Inside a lamp's column of 22 mm bore, this ring ends the swing of a turning arm and holds a bush in place above it. The arm's foot, taken as 0, is threaded 1/2-28 UNEF on 12.7 mm; the bush starts at 12.2 mm, and a wire 4.5 mm wide runs up the bore, its inner face 8.9 mm from the axis and its edges rounded to 0.9 mm. The arm needs at least 200 degrees of swing, equal each way from the point opposite the wire, its foot can shift 0.25 mm sideways, and the stop must take 2 N m, more than turns the whole lamp on its table. The ring also lands flat on a plug when the arm comes down; 3,000 are made a year.

The outline is a small ring with one broad tab, which a zinc die casting gives directly; only drilling and tapping follow. The ring is 12 mm tall and parts at its flat lower face, with 1 degree of draft.

The tab is 90 degrees wide and meets the wire at 122 degrees each way. It reaches 10.5 mm from the axis, 0.5 short of the bore, so the foot's 0.25 mm shift can't make it rub. Even with the foot shifted and the draft taken off, it overlaps the wire by 1.1 mm or more and can't slip past. At 2 N m the wire pushes on it with about 2,000 / 9.9 = 200 N.

The ring's wall is only about 2 mm, too thin for a set screw. I put the M4 hole through the tab, where a 4 mm screw fits wholly inside and locks the ring on the arm.

CAD program (CadQuery, mm):

```python
"""Guide ring."""

import math
import cadquery as cq

ARM_D = 12.7  # its foot is threaded 1/2-28 UNEF
RING_H = 12
RING_D = 16.6
RING_DRAFT = 1
RING_SCREW_D = 4  # set screw M4 x 4
TAB_R = 10.5  # meets the rib and clears the bore
TAB_ANGLE = 45  # each side of the line away from the rib
TAB_ROOT_R = 0.4


def polar(radius, angle):
    """A point at an angle from the line away from the rib."""
    return (radius * math.sin(angle), -radius * math.cos(angle))


def ring_casting():
    """The guide ring's outside, with the broad tab that stops at the column's rib."""
    ring_r = RING_D / 2
    flank = math.radians(TAB_ANGLE)
    root_r = ring_r + TAB_ROOT_R  # to the centres of the root fillets
    root = flank + math.asin(TAB_ROOT_R / root_r)
    flank_r = math.sqrt(root_r**2 - TAB_ROOT_R**2)  # where the flanks start
    return (
        cq.Workplane("XY")
        .moveTo(*polar(flank_r, -flank))
        .lineTo(*polar(TAB_R, -flank))
        .threePointArc((0, -TAB_R), polar(TAB_R, flank))
        .lineTo(*polar(flank_r, flank))
        .tangentArcPoint(polar(ring_r, root), relative=False)
        .threePointArc((0, ring_r), polar(ring_r, -root))
        .tangentArcPoint(polar(flank_r, -flank), relative=False)
        .close()
        .extrude(RING_H, taper=RING_DRAFT)
    )


ring = ring_casting().faces(">Z").workplane(origin=(0, 0, RING_H)).hole(ARM_D)  # tapped 1/2-28 UNEF
screw = (  # tapped M4
    cq.Workplane("XZ")
    .center(0, RING_H / 2)
    .circle(RING_SCREW_D / 2)
    .extrude(TAB_R)
)

result = ring.cut(screw)
```
